Under the 25 mm thick foot of a gantry's lifting ram, 620 × 840 mm, four M24 eye bolts carry a magnet on chains; their nuts rest on top of the foot, and the bolts must stay free to rise by 60 mm if slack links bunch up under them. Something below the foot must guide them over a greater length, since a hard stop pulls each one sideways with about 1 kN, 140 mm below the foot, and must stop their 38 mm collars, whose tops hang 85 mm below the foot. From the foot's centre the eye bolts stand at (±210, ±280) and the foot has 17.5 mm holes at (±275, ±370) for M16 × 45 screws from above; the work is indoors among moving plate, and 20 are needed a year.

The foot alone would guide an M24 shank over 25 mm, about one diameter. A second 25 mm plate doubles that to 50 mm. If the nut gives no help, the force at the upper edge of the hole falls from 1 × 140 / 25 = 5.6 kN to 1 × 115 / 50 = 2.3 kN. The four 26 mm holes leave 1 mm all round.

The 38 mm collars cannot enter the 26 mm holes, so they end the slide, after 85 − 25 = 60 mm; a thicker plate would cut that short. A chain cannot push, so little force arrives there.

The plate has the foot's outline and is cut by laser from S355. A 300 × 700 mm window takes out 41 kg that the lift would otherwise carry on every stroke. It leaves 47 mm of steel beside each eye bolt's hole.

Four M16 threads take the screws from above, with 20 mm engaged, so no nuts hang below. The plate is painted yellow, since it moves at body height.

The part in FreeCAD (millimetres):

```python
"""Hanger plate."""

import FreeCAD as App
import Part
from FreeCAD import Vector

FOOT = (620, 840, 25)
HANGER_PLATE_WINDOW = (300, 700)
FOOT_BOLTS = (550, 740)
HANGERS = (420, 560)
CLEAR = {4: 4.5, 5: 5.5, 6: 6.6, 8: 9, 10: 11, 12: 13.5, 16: 17.5, 20: 22, 24: 26}


def grid(x, y):
    return [(i * x / 2, j * y / 2) for i in (-1, 1) for j in (-1, 1)]


def rounded_box(x, y, z, r):
    """Box centred on the Z axis, standing on XY, with rounded upright edges."""
    box = Part.makeBox(x, y, z, Vector(-x / 2, -y / 2, 0))
    upright = [e for e in box.Edges if e.BoundBox.ZLength > z / 2]
    return box.makeFillet(r, upright)


def holes(plate, points, d):
    """Holes straight through a plate that lies in XY."""
    drills = [Part.makeCylinder(d / 2, FOOT[2] + 2, Vector(x, y, -1)) for x, y in points]
    return plate.cut(drills)


part = rounded_box(*FOOT, 10)
part = part.cut(rounded_box(*HANGER_PLATE_WINDOW, FOOT[2], 50))
part = holes(part, grid(*HANGERS), CLEAR[24])
part = holes(part, grid(*FOOT_BOLTS), 16)

result = part
Part.show(result)
```
